We need the visible front left corner post of an autoclave cabinet, 400 a year, and as many mirrored for the right.

Positions are from the machine's centre plane, front plane and the post's lower end. Bay wall and fascia lie against the post 188 mm from centre. Their screws are 32 mm behind the front at heights 65 and 645 mm, and 12 mm behind it at 723 and 761 mm. The deck rests on top at 789 mm, with a vertical screw 208 mm from centre and 9 mm behind the front. All are 4.2 mm sheet screws.

The side panel's outer face is at 250 mm. Its front flange slides onto the post from the rear, 55 mm behind the front, with 4.4 mm holes 237 mm from centre at 65, 405 and 745 mm.

The lid's cover above has 30 mm corners. The post stops the opening door.

A 30 mm corner radius, flat faces for the neighbours and a vertical screw hole near the front all run the full height. That suits an extruded profile: a folded sheet would need the screw seat welded in. Both corners together use 800 × 0.789 = 631 m a year, because the same profile turned end for end gives the mirrored post.

The section is 62 × 55 mm with an even 2.5 mm wall. Its inner rear corner is left open, and the screw port has a 1.7 mm slit, so there is no closed hollow and the die needs no core. The port's 3.4 mm bore takes the deck's screw straight from the saw cut.

Four 3.3 mm pilot holes face the bay and the fascia. Three 4 mm holes in the back hold pins, onto which the side panel slides.

6063-T6 extrudes cleanly and takes powder coat. The sawn ends are broken by 0.3 mm.

The model, in OpenSCAD:

```openscad
/* Left post, upright as in the cabinet. x = 0 is the machine's centre plane;
   the front plane is at y = -320, and the post's lower end at z = 45, above the floor. */

$fn = 96;

HALF = 250;
FRONT = -320;
SKIRT_Z = 45;
PANEL = 1.2;
BAY_T = 1.5;
LEDGE_Z = 834;
OPENING = 188;
POST_Y = -265;
POST_R = 30;
POST_WALL = 2.5;
CORNER_R = 1;
PILOT = 3.3;
EDGE_BREAK = 0.3;  // on the cabinet's cut edges
eps = 0.1;

POST_PINS = [for (z = [110, 450, 790]) [HALF - 13, POST_Y + PANEL, z]];  // a side slides back off these once the rear panel is off
BAY_SCREWS = [for (z = [110, 690]) [OPENING - BAY_T, -288, z]];
FASCIA_SCREWS = [for (z = [768, 806]) [OPENING - PANEL, -308, z]];
LEDGE_SCREW = [208, FRONT + 9];

function arc(c, r, start) = r > 0
    ? [for (i = [0 : $fn / 4]) c + r * [cos(start + i * 360 / $fn), sin(start + i * 360 / $fn)]]
    : [c];

// The post's outline, moved in by inset
module outline(inset) {
    corner = max(inset, CORNER_R);
    polygon(concat(
        [[OPENING + inset, POST_Y - inset]],
        arc([OPENING + corner, FRONT + corner], corner - inset, 180),
        arc([HALF - POST_R, FRONT + POST_R], POST_R - inset, 270),
        [[HALF - inset, POST_Y - inset]]
    ));
}

module slab(z0, z1) {
    translate([0, 0, z0]) linear_extrude(z1 - z0) children();
}

// Convex bar with broken ends: children are the full and the end profile
module bar() {
    hull() {
        slab(SKIRT_Z + EDGE_BREAK, LEDGE_Z - EDGE_BREAK) children(0);
        slab(SKIRT_Z, LEDGE_Z) children(1);
    }
}

// Convex through cutter, flared at the ends: children are the bore and the end profile
module bore() {
    slab(SKIRT_Z - eps, LEDGE_Z + eps) children(0);
    hull() {
        slab(SKIRT_Z - eps, SKIRT_Z) children(1);
        slab(SKIRT_Z, SKIRT_Z + EDGE_BREAK) children(0);
    }
    hull() {
        slab(LEDGE_Z - EDGE_BREAK, LEDGE_Z) children(0);
        slab(LEDGE_Z, LEDGE_Z + eps) children(1);
    }
}

module holes(d, places, turn, deep = 6) {
    for (p = places) translate(p) rotate(turn) cylinder(d = d, h = deep);
}

module shell() {
    difference() {
        bar() {
            outline(0);
            outline(EDGE_BREAK);
        }
        bore() {
            outline(POST_WALL);
            outline(POST_WALL - EDGE_BREAK);
        }
        // open toward the inside
        slab(SKIRT_Z - eps, LEDGE_Z + eps)
            translate([OPENING, POST_Y]) square([80, 30], center = true);
    }
}

module post() {
    difference() {
        union() {
            shell();
            // screw port
            translate(LEDGE_SCREW) {
                slab(SKIRT_Z, LEDGE_Z)
                    translate([-POST_WALL / 2, -8]) square([POST_WALL, 8]);
                bar() {
                    circle(4);
                    circle(4 - EDGE_BREAK);
                }
            }
        }
        translate(LEDGE_SCREW) {
            bore() {
                circle(1.7);
                circle(1.7 + EDGE_BREAK);
            }
            slab(SKIRT_Z - eps, LEDGE_Z + eps)
                translate([-1.7 / 2, 0]) square([1.7, 5]);
        }
        holes(PILOT, concat(BAY_SCREWS, FASCIA_SCREWS), [0, 90, 0]);
        holes(4, POST_PINS, [90, 0, 0]);
    }
}

mirror([1, 0, 0]) post();
```
